The stem joins a caster to a chair leg and is its swivel pivot. Heights are from the leg's flat underside.

- Leg: socket 11.0 to 11.2 mm, 24 mm deep, mouth chamfered 0.4 mm. The leg rests on the stem.
- A grip ring of 1.4 mm wire, 11.5 mm free, must close to 11.0 mm on the stem.
- Nylon caster body: top at 3.4 mm down, not to be touched. Bore 10.0 mm at 10.9 mm down, slightly wider above; 9.0 mm at 32.4 mm down, 9.1 mm at 26.6 mm.
- Thrust ball: 7 mm, top at 30.6 mm down.
- A retaining ring of 0.8 mm wire, 9.5 mm free, rests 26 mm down. It must close to 9.0 mm to pass a bead, then lock behind the bead's 45 degree back under a pull.
- Load: 400 N, up to 24 mm off the axis.
- Indoor air; 500,000 a year, at low cost.

The offset load puts up to 9.6 Nm on the pivot. Its two seats are about 20 mm apart and take 480 N each. Just below the step, 17 mm from the lower force, the 8.75 mm section sees 124 MPa, which low-carbon steel bears well.

Cold heading forms shank, collar and journals without turning a 14.5 mm collar out of bar. Zinc plating guards against rust.

The 10.9 mm shank enters every socket, and the 14.5 mm collar carries the leg, 0.8 mm clear of the body. Journals of 9.75 and 8.75 mm leave 0.25 mm of play. A shallow cup in the tip stands on the ball, so the thrust acts near the axis.

The grip groove is 7.9 mm across. A ring closed to 11.0 mm is 8.2 mm inside, so it still has room. At 1.5 mm deep, this groove is turned. The lower one, 7.2 mm at its root, is rolled. Its flank toward the tip slopes at 40 degrees, flatter than the bead's 45, so a pull drives the ring outward.

The part in CadQuery (millimetres):

```python
"""Stem. The tip lies on z = 0, the shank toward +z."""

from math import radians, tan
import cadquery as cq

PLAY = 0.25  # on the diameter of the running fits, at a bore's narrow end; tolerances and zinc leave 0.2 at least
BOSS_TOP = 34
LIP_H = 1.2
BALL_AT = 4.5
UPPER_BORE, LOWER_BORE, UPPER_SEAT_L = 10, 9, 7  # the swivel's two seats
BALL_D = 7
BALL_PLAY = 0.1
CUP_H = 0.8
SHANK_D, SHANK_L = 10.9, 22
TOP_D, TOP_CHAMFER, TOP_R = 8.5, 0.8, 0.8
COLLAR_D, COLLAR_T, COLLAR_GAP = 14.5, 2.6, 0.8
COLLAR_R, SEAT_EDGE_R, NECK_R = 1.2, 0.7, 0.4  # the chair stands on the flat between the last two
GRIP_GROOVE_D, GRIP_GROOVE_W, GRIP_LAND = 7.9, 2, 5.5
KEEP_GROOVE_D, KEEP_GROOVE_W, KEEP_LAND = 7.2, 0.6, 4.5  # at its root; the flank toward the tip slopes
KEEP_RAMP = 40  # flatter than the recess's 45 degree back, so that a pull wedges the ring outward and locks it
TIP_CHAMFER, STEP_L = 0.8, 1.5
SOCKET_FLOOR = BALL_AT - BALL_D / 2
TIP_AT = SOCKET_FLOOR + BALL_D - CUP_H
CUP_R = (BALL_D + BALL_PLAY) / 2
LIP_TOP = BOSS_TOP + LIP_H
JOURNAL_D, TIP_D = UPPER_BORE - PLAY, LOWER_BORE - PLAY
JOURNAL_L = LIP_TOP + COLLAR_GAP - TIP_AT
STEP_AT = LIP_TOP - UPPER_SEAT_L - TIP_AT
STEM_L = JOURNAL_L + COLLAR_T + SHANK_L
GRIP_AT = STEM_L - GRIP_LAND - GRIP_GROOVE_W / 2
KEEP_RAMP_L = (TIP_D - KEEP_GROOVE_D) / 2 / tan(radians(KEEP_RAMP))
KEEP_AT = KEEP_LAND + KEEP_RAMP_L


def corner(x, y):
    """Selects the sketch's vertex nearest to this point."""
    return cq.selectors.NearestToPointSelector((x, y, 0))


journal, collar, shank, seat = JOURNAL_D / 2, COLLAR_D / 2, SHANK_D / 2, JOURNAL_L + COLLAR_T
section = (
    cq.Sketch()
    .polygon([
        (0, 0), (TIP_D / 2 - TIP_CHAMFER, 0), (TIP_D / 2, TIP_CHAMFER),
        (TIP_D / 2, STEP_AT - STEP_L), (journal, STEP_AT), (journal, JOURNAL_L),
        (collar, JOURNAL_L), (collar, seat), (shank, seat),
        (shank, STEM_L - TOP_CHAMFER), (TOP_D / 2, STEM_L), (0, STEM_L), (0, 0),
    ])
    .vertices(corner(collar, JOURNAL_L)).fillet(COLLAR_R).reset()
    .vertices(corner(collar, seat)).fillet(SEAT_EDGE_R).reset()
    .vertices(corner(journal, JOURNAL_L)).fillet(NECK_R).reset()
    .vertices(corner(shank, seat)).fillet(NECK_R).reset()
    .vertices(corner(shank, STEM_L - TOP_CHAMFER)).fillet(TOP_R).reset()
)
stem = cq.Workplane("XZ").placeSketch(section).revolve(360, (0, 0), (0, 1))

# Cup for the ball, and the ring grooves
cup = cq.Workplane("XY").sphere(CUP_R).translate((0, 0, CUP_H - CUP_R))
grip_groove = (
    cq.Workplane("XZ")
    .moveTo(GRIP_GROOVE_D / 2, GRIP_AT)
    .rect(shank, GRIP_GROOVE_W, centered=(False, True))
    .revolve(360, (0, 0, 0), (0, 1, 0))
)
keep_groove = (
    cq.Workplane("XZ")
    .polyline([
        (TIP_D / 2, KEEP_LAND), (TIP_D / 2, KEEP_AT + KEEP_GROOVE_W),
        (KEEP_GROOVE_D / 2, KEEP_AT + KEEP_GROOVE_W), (KEEP_GROOVE_D / 2, KEEP_AT),
    ])
    .close()
    .revolve(360, (0, 0, 0), (0, 1, 0))
)

result = stem.cut(cup).cut(grip_groove).cut(keep_groove)
```
